In a caulking gun with a smooth rod, this piece must grip the rod when pushed forward and slide back along it when let go. Heights count from the rod's axis.

- Rod: 7 mm bright steel, not hardened.
- A 7 mm steel spacer pushes on the piece's rear face, 22.5 to 24.6 mm below the axis, with up to 1,300 N.
- At rest a spring, 12.5 mm across, presses it back with 16 N against a square-ended sleeve 8.5 mm across.
- The handle's walls, 19.6 mm apart, must keep it from spinning.
- From 14 mm below the axis down, it runs between trigger cheeks 16.2 mm apart.
- Rod lightly oiled: friction about 0.15.
- 300,000 a year.

A plate with a slightly large hole does both jobs. Square to the rod it slides; tilted, two edges of its hole bite. With 4 mm thickness and a 7.2 mm hole it bites at 2.7°. The grip holds itself once the push lies beyond 4/(2 × 0.15) = 13 mm, and here it is never nearer than 22.5 mm.

Beside the hole, 11.6 mm of width remains. If that section took the whole moment at 1,300 N, it would see 1,300 × 24.3/30.9 = 1,020 MPa. Hardened C45 at 45 HRC yields near 1,300 and keeps its edges sharp against the softer rod. The plate is stamped, reamed, hardened and blackened.

It is 18.8 mm wide, 0.4 mm a side from the walls, so it cannot turn. The foot narrows to 14 mm to pass between the cheeks, and reaches 27 mm down, past the lowest contact.

CAD program (OpenSCAD, mm):

```openscad
// Drive plate.

$fn = 96;

plate_t = 4;
plate_w = 18.8;
plate_end_w = 14;
plate_top = 10;
plate_foot = 27;
plate_hole = 7.2;
plate_side = [
    [plate_end_w / 2, -plate_foot, 2],
    [plate_end_w / 2, -12, 5],
    [plate_w / 2, -7, 5],
    [plate_w / 2, plate_top, 6]
];
eps = 0.01;

// These corners [x, y, radius] and their mirror images across x = 0.
function symmetric(side) = concat(
    side,
    [for (i = [len(side) - 1 : -1 : 0]) [-side[i][0], side[i][1], side[i][2]]]
);

function xy(c) = [c[0], c[1]];
function unit(v) = v / norm(v);

// Arc of radius r that rounds corner p between its neighbours a and b.
function corner_arc(a, p, b, r) =
    let (
        d = unit(p - a),
        e = unit(b - p),
        turn = atan2(d[0] * e[1] - d[1] * e[0], d * e),
        normal = sign(turn) * [-d[1], d[0]],
        center = p - d * r * tan(abs(turn) / 2) + normal * r,
        start = atan2(-normal[1], -normal[0]),
        steps = ceil($fn * abs(turn) / 360)
    )
    [for (i = [0 : steps])
        let (angle = start + turn * i / steps)
        center + r * [cos(angle), sin(angle)]];

module rounded_polygon(corners) {
    n = len(corners);
    polygon([
        for (i = [0 : n - 1])
            each corner_arc(
                xy(corners[(i + n - 1) % n]),
                xy(corners[i]),
                xy(corners[(i + 1) % n]),
                corners[i][2]
            )
    ]);
}

module plate() {
    difference() {
        linear_extrude(height = plate_t)
            rounded_polygon(symmetric(plate_side));

        translate([0, 0, -eps])
            cylinder(d = plate_hole, h = plate_t + 2 * eps);
    }
}

plate();
```
